The cooking surface of our grill is made of 28 equal members, side by side at 30 mm pitch. They carry the meat, let heat up between them, and lead the fat away from the fire.

They lie across two rails that slope by 4.5 degrees. Measured along the slope from the grate's middle, the upper rail's centre is at 235 mm and the lower one's at 208 mm on the other side. Below the lower end hangs a trough, open from the lower rail's outer face, at 215 mm, to its far wall at 249 mm. The firebox opening ends 260 mm from the middle on both sides.

One heavy joint may put 50 N at the middle of a member. They run at about 250 °C, touch food and are scrubbed. That makes 8400 a year.

A gutter that can also carry load is a V: folded at 90 degrees from 1.5 mm stainless 304, about 25 mm wide and 12 mm tall. At 30 mm pitch it leaves 5 mm gaps for the heat. Fat that drips straight through them is still lost to the fire.

The load gives 50 N x 443 / 4 = 5.5 Nm, about 63 MPa on a section modulus of 87 mm³.

The length is 486 mm. The lower end then reaches 27 mm past its rail and stops about 5 mm short of the trough's far wall, so fat drops into the trough and not onto the rail.

8400 a year is only 4 km of section, too little to pay for roll-forming tools, so a laser and a press brake make it with a single bend. The end corners are rounded to 3 mm for the hands that scrub it. It is belt-polished, and passivated after the panels are welded.

CAD program (CadQuery, mm):

```python
"""V channel."""

from math import cos, radians, sin
import cadquery as cq

THIN = 1.5
CORNER_R = 3
GRATE_W = 486
CHANNEL_W = 24
CHANNEL_BEND = 90


def polar(r, angle, x=0, y=0):
    return x + r * cos(radians(angle)), y + r * sin(radians(angle))


def vee(width, bend, t):
    """Middle line of a V whose rounded keel stands on z = 0."""
    half = radians(bend / 2)
    keel = 2 * t - 1.5 * t / cos(half)
    x, z = polar(width / 2 / cos(half), bend / 2, y=keel)
    return [(-x, z), (0, keel), (x, z)]


CHANNEL_FOLD = vee(CHANNEL_W, CHANNEL_BEND, THIN)


def bend_radius(t):
    return t if t < 3 else t + 1


def folded(fold, bend, t):
    """Section of a sheet folded along a middle line."""
    (_, keel), (x, z) = fold[1:]
    inner = bend_radius(t)
    outer = inner + t
    centre = keel + (inner + t / 2) / cos(radians(bend / 2))
    down = bend / 2 - 90  # square to the right leg, outwards

    inner_tip = polar(-t / 2, down, x, z)
    outer_tip = polar(t / 2, down, x, z)
    inner_bend = polar(inner, down, y=centre)
    outer_bend = polar(outer, down, y=centre)

    return (
        cq.Workplane("XZ")
        .moveTo(*outer_tip)
        .lineTo(*inner_tip)
        .lineTo(*inner_bend)
        .threePointArc((0, centre - inner), (-inner_bend[0], inner_bend[1]))
        .lineTo(-inner_tip[0], inner_tip[1])
        .lineTo(-outer_tip[0], outer_tip[1])
        .lineTo(-outer_bend[0], outer_bend[1])
        .threePointArc((0, centre - outer), outer_bend)
        .close()
    )


fold = CHANNEL_FOLD
t = THIN
length = GRATE_W

# the short edges across the sheet are the four free corners
result = (
    folded(fold, CHANNEL_BEND, t)
    .extrude(length / 2, both=True)
    .edges()
    .filter(lambda e: abs(e.Length() - t) < 1e-4)
    .fillet(CORNER_R)
)
```
